A joint of an assistive arm needs a cover over its encoder that also carries one of the two swinging cheeks on a bearing. Heights are outward from the joint housing's end face.

- Bearing: 88.9 mm bore, 6.35 wide, at -6.35 to 0. Its inner ring turns with this part.
- Cheek: 7 mm thick, at heights 1 to 8, with a 63 mm bore. Four M3 screws on a 76 mm circle come from outside and reach 6.3 mm in.
- Fixed inside: a brake, 56 mm across, up to height 0; an encoder, 40 mm across, up to 7; leads up to 18, which run back down in a channel at the brake's edge.
- The cheek is put on over the cover after painting.
- Radial load: up to about 1.6 kN, when the base joint's 120 Nm peak bends this joint sideways.
- Splashes of food and drink; removed for service.
- 30 needed each year.

Cover and bearing seat are one turned piece of aluminium 6061-T6, so no joint between them can leak. The outside is turned while the blank is still solid. The piece is then held in a collet and hollowed, because the barrel's wall is only 1.2 mm.

The flange has an 88.91 mm journal for a light press fit and a shoulder 1.5 mm higher, which fills the 1 mm between bearing and cheek. It is 7.35 mm thick, so the M3 screws find full thread. Its 68 mm bore clears the brake by 6 mm all round. The brake's last millimetre stands in the barrel's 60.3 mm bore, which clears it by 2.15 mm.

Paint would jam in the cheek's 63 mm bore. The painted barrel is therefore 62.7 mm across and slips through. Only a bare band of 62.96 mm, 6 mm long, centres the cheek. The closed top stands 27 mm proud of the cheek, well clear of the leads.

The model, in build123d:

```python
"""Cap. Covers the encoder; its flange is the journal of the near cheek.

z runs outward along the joint's axis from the joint's middle; the housing's end face, the brief's height 0, is at z = 43.
"""

import math
from build123d import *

LEAD_IN = 0.4
PLAY = 0.04  # between shaft and bore, at pilots and glued seats
TIGHT = 0.01  # on the shaft, at bearing seats
PAINT_PLAY = 0.3  # off the shaft, where a painted face passes through a bore
DRUM_HALF = 43
SUPPORT_ID = 88.9
SUPPORT_W = 6.35
CHEEK_Z = 44
CHEEK_T = 7
CAP_OD, CAP_END, CAP_WALL, CAP_PCD = 63, 78, 1.2, 76


def corners(points):
    """The corners (r, z) of a turned section; a third number chamfers that corner."""
    out = []
    for before, (r, z, *edge), after in zip(points[-1:] + points[:-1], points, points[1:] + points[:1]):
        for other in (before, after) if edge else ():
            share = edge[0] / math.dist((r, z), other[:2])
            out.append((r + (other[0] - r) * share, z + (other[1] - z) * share))
        out += [] if edge else [(r, z)]
    return out


def outline(points, plane=Plane.XY):
    """A closed polygon on that plane, facing along its normal."""
    turning = sum(a[0] * b[1] - b[0] * a[1] for a, b in zip(points, points[1:] + points[:1]))
    return Face(Wire.make_polygon([plane.from_local_coords(p) for p in points[::1 if turning > 0 else -1]]))


def section(points):
    return outline(corners(points), Plane.XZ)


def top(z):
    return Plane.XY.offset(z)


C = LEAD_IN
CAP_Z = DRUM_HALF - SUPPORT_W
CAP_R, CAP_PILOT_END = (CAP_OD - PAINT_PLAY) / 2, CHEEK_Z + CHEEK_T - 1  # the painted barrel passes through the cheek, in which only a bare pilot fits
CAP = [(CAP_PCD / 2 - 4, CAP_Z, C), ((SUPPORT_ID + TIGHT) / 2, CAP_Z, C), ((SUPPORT_ID + TIGHT) / 2, DRUM_HALF), (SUPPORT_ID / 2 + 1.5, DRUM_HALF), (SUPPORT_ID / 2 + 1.5, CHEEK_Z),
       ((CAP_OD - PLAY) / 2, CHEEK_Z), ((CAP_OD - PLAY) / 2, CAP_PILOT_END), (CAP_R, CAP_PILOT_END + C), (CAP_R, CAP_END, 0.8), (0, CAP_END), (0, CAP_END - CAP_WALL),
       (CAP_R - CAP_WALL, CAP_END - CAP_WALL), (CAP_R - CAP_WALL, CHEEK_Z - 2), (CAP_PCD / 2 - 4, CHEEK_Z - 2)]

with BuildPart() as p:
    revolve(section(CAP), Axis.Z)
    with Locations(top(CHEEK_Z)), PolarLocations(CAP_PCD / 2, 4, 45):
        Hole(3 / 2, CHEEK_Z - CAP_Z)

result = p.part
```
